- Hangs a vertical gear motor under a gear case so that the motor can be taken out downward in service.
- Datum: motor axis and the case's flat underside.
- Motor: 42 across, 0.66 kg; pilot 25 across and 2.5 high; four M4 threads, 10 deep, on a 35 circle. A keyed pinion in the case already centres its shaft.
- Case: two M5 threads, 28 either side of the axis on one line, at 45 degrees to the motor's threads. Above each motor thread it has a recess 8.5 across and 2.5 deep.
- The whole unit must pass a round-ended opening 74 x 48 in the cabinet's floor, its long way along the line of the M5 threads.
- Torque to hold: 4.6 N m at the current limit.
- Greasy, dry surroundings; 300 a year.

Two outer screws must be reachable from below past the motor, and the unit must slip through a 74 x 48 slot. That gives a disc of 44, just over the motor's 42, with two ears 12 wide, 68 over their ends. An M5 head at 28 out clears the motor's side by 2.7.

The load is small: 4.6 N m over screws 56 apart is 82 N each. So a flat plate of S235, laser-cut and zinc-plated, is enough. It is 4 thick, which covers the 2.5 pilot and leaves 8 of an M4 x 12 screw in the motor's 10 deep threads. Those screws go in from above, and their low heads sit in the case's recesses, so the plate lies flat.

The pilot hole is 25.3 and the screw holes are clear by 0.5. The pinion already centres the shaft, and a tight plate would fight it. Radii of 4 ease the corners where ears meet disc.

The model, in CadQuery:

```python
"""Motor plate. z = 0 is its lower face, on the motor; the case's underside lies at z = 4. The motor's axis is z, and the ears point along y."""

import math
import cadquery as cq

CLEARANCE = {2: 2.4, 3: 3.4, 4: 4.5, 5: 5.5, 6: 6.6, 8: 9}
MOTOR_PILOT = 25
MOTOR_PCD = 35
MOTOR_PLATE_D = 44
MOTOR_PLATE_T = 4
MOTOR_PLATE_BORE = MOTOR_PILOT + 0.3
MOTOR_EARS = (68, 12)
MOTOR_EAR_R = 28


def ring_of(pcd, start=0):
    """Four places on a bolt circle."""
    return [(pcd / 2 * math.cos(math.radians(start + 90 * k)), pcd / 2 * math.sin(math.radians(start + 90 * k))) for k in range(4)]


ears = cq.Workplane("XY").slot2D(*MOTOR_EARS, angle=90).extrude(MOTOR_PLATE_T)

plate = (
    cq.Workplane("XY")
    .circle(MOTOR_PLATE_D / 2)
    .extrude(MOTOR_PLATE_T)
    .union(ears)
    .edges("|Z")
    .filter(lambda e: MOTOR_PCD / 2 < abs(e.Center().y) < MOTOR_PLATE_D / 2)
    .fillet(MOTOR_PLATE_T)
    .faces(">Z")
    .workplane(origin=(0, 0, 0))
    .hole(MOTOR_PLATE_BORE)
    .pushPoints(ring_of(MOTOR_PCD, 45))
    .hole(CLEARANCE[4])
    .pushPoints([(0, -MOTOR_EAR_R), (0, MOTOR_EAR_R)])
    .hole(CLEARANCE[5])
)

result = plate
```
